- What it does: forms the curved outer end of an extending table's top, and covers the end of the core board.
- Datum: the core's end face (x = 0, outward positive) and the table's centreline (y = 0).
- The core ends at y = ±440. The side strips end on the same plane, from there out to the rim at ±462.
- Finished outline: x = 65 on the centreline, bowed on a 4,200 radius, with 95 mm corner radii centred at x = -47.6, y = ±380.
- Panel thickness is 30, of which a 0.6 mm wood sheet on each face laps over this piece.
- The core must not show anywhere, and the rim must be kind to forearms.
- 350 N may press down on the very end.
- Indoors, with seasonal damp and spills; 1,000 a year.

One solid oak piece spans the whole bow and most of each corner curve, so no joint falls in the bow. Its grain runs across the table.

I round the rim fully, at 15 mm radius. The place to watch is the core's corner: it lies 76.6 from the corner radius's centre, so 18.4 inside the rim. The rounding reaches 15 in, so it stops 3.4 mm short of the core.

The strip is 65 wide in the middle and 26 beside the core's corners. A 350 N push at the rim bends the glue joint by 350 x 65 = 23 N·m. Spread over 100 mm of length that is 1.6 MPa, before the face sheets help.

It starts as a straight strip, a little oversize, so nothing has to be bent. After gluing it is levelled with the core and covered by the face sheets, and then the router cuts bow, corners and rounding in one setting with the rest of the panel.

The part in FreeCAD (millimetres):

```python
"""End lipping, placed as in its half of the table top.

x = 0 is the inner end of that half, so the core's end face, the brief's datum, lies at x = 1035.
y = 0 is the table's centreline, and z = 0 the underside of the finished panel.
"""

from math import asin, cos, degrees, radians, sqrt
import FreeCAD as App
import Part
from FreeCAD import Vector

WIDTH = 950
TOP_T = 30
HALF_L = 1100
CORNER_R, END_R = 95, 4200
VENEER_T = 0.6
END_LIP_W = 65
NOSE_R = TOP_T / 2
CORE_END = HALF_L - END_LIP_W
CORNER_Y = WIDTH / 2 - CORNER_R
END_ANGLE = degrees(asin(CORNER_Y / (END_R - CORNER_R)))  # half of what the bowed end spans
CORNER_X = HALF_L - END_R + (END_R - CORNER_R) * cos(radians(END_ANGLE))


def rim(x, y, radius, start, end):
    """Stretch of the rim, CORNER_R deep, swung about (x, y) between two angles."""
    # a full bullnose on the rim
    bottom, top = VENEER_T, TOP_T - VENEER_T
    inner = x + radius - CORNER_R
    flat = x + radius - NOSE_R + sqrt(NOSE_R**2 - (top - TOP_T / 2) ** 2)
    sides = Part.makePolygon([
        Vector(flat, y, top),
        Vector(inner, y, top),
        Vector(inner, y, bottom),
        Vector(flat, y, bottom),
    ])
    nose = Part.Arc(
        Vector(flat, y, bottom),
        Vector(x + radius, y, TOP_T / 2),
        Vector(flat, y, top),
    ).toShape()
    section = Part.Face(Part.Wire(sides.Edges + [nose]))

    centre, axis = Vector(x, y, 0), Vector(0, 0, 1)
    piece = section.revolve(centre, axis, end - start)
    piece.rotate(centre, axis, start)
    return piece


bowed_end = rim(HALF_L - END_R, 0, END_R, -END_ANGLE, END_ANGLE)
left_corner = rim(CORNER_X, CORNER_Y, CORNER_R, END_ANGLE, 90)
right_corner = rim(CORNER_X, -CORNER_Y, CORNER_R, -90, -END_ANGLE)
shaped = bowed_end.multiFuse([left_corner, right_corner]).removeSplitter()

beyond_core = Part.makeBox(2 * END_LIP_W, 2 * WIDTH, TOP_T, Vector(CORE_END, -WIDTH, 0))

result = shaped.common(beyond_core).removeSplitter()
Part.show(result)
```
